A panel meter's zero button must stay where the user leaves it, yet turn with a small screwdriver. Its 4 mm stem passes through the case wall, and a retaining clip of 7 mm outside diameter sits on the stem with its face 0.78 mm behind the wall's flat inner face. Design the piece that fills this gap and brakes the button by pressing wall and clip apart with about 7 N. A cemented window begins 6.5 mm from the stem's axis and must not be touched. The meter works indoors at 0 to 40 °C and is adjusted only now and then; 30,000 pieces are needed a year.

A 0.78 mm gap is too short for a coil spring, so I use a bowed washer. It is blanked and bowed from 0.2 mm phosphor bronze, which is springy and does not rust.

The 4.2 mm hole runs freely on the 4 mm stem. The outside is 9 mm across, 2 mm short of the window, and the raised edges bear on the case wall. As fitted, the middle has a 14 mm radius and rests on the clip. Straight sides rise from it at 10°, which makes the washer 0.78 mm high.

That is the squeezed shape. A washer made to it would just fill the gap and press with no force at all. So the washer must leave the die 5° steeper, at 15° a side, with its middle at a radius of about 9.3 mm. It is then about 1.1 mm high, and pressing it back to 10° gives the force. The program draws this free shape. Bronze this thin and springy opens a good deal as it leaves the die, so the die's own radius must be well under 9.3 mm, and be corrected on trial pieces until they come out at 15°. The 7 N is an estimate to be tested on first parts.

The part in CadQuery (millimetres):

```python
"""Button washer."""

import math

import cadquery as cq

BOW_HOLE, BOW_R, BOW_ANGLE = 4.2, 14, 10  # each side's slope as fitted
BRAKE_D = 9
BRAKE_T = 0.2
BRAKE_FREE = 5  # how much more each side slopes when free


def sleeve(outside, bore, length):
    return cq.Workplane("XY").circle(outside / 2).circle(bore / 2).extrude(length)


d = BRAKE_D
t = BRAKE_T

# Drawn free, as it leaves the die; the bent middle is as long as when fitted, so its radius is smaller
free_angle = BOW_ANGLE + BRAKE_FREE
free_r = (BOW_R + t / 2) * BOW_ANGLE / free_angle - t / 2

sin_bow = math.sin(math.radians(free_angle))
cos_bow = math.cos(math.radians(free_angle))
under_y, under_z = (free_r + t) * sin_bow, (free_r + t) * (1 - cos_bow)
top_y, top_z = free_r * sin_bow, free_r + t - free_r * cos_bow

washer = (
    cq.Workplane("YZ")
    .moveTo(-under_y, under_z)
    .threePointArc((0, 0), (under_y, under_z))
    .polarLine(d / 2, free_angle)
    .polarLine(t, 90 + free_angle)
    .lineTo(top_y, top_z)
    .threePointArc((0, t), (-top_y, top_z))
    .polarLine(d / 2, 180 - free_angle)
    .polarLine(t, 270 - free_angle)
    .close()
    .extrude(d, both=True)
    .intersect(sleeve(d, BOW_HOLE, d))
)

result = washer
```
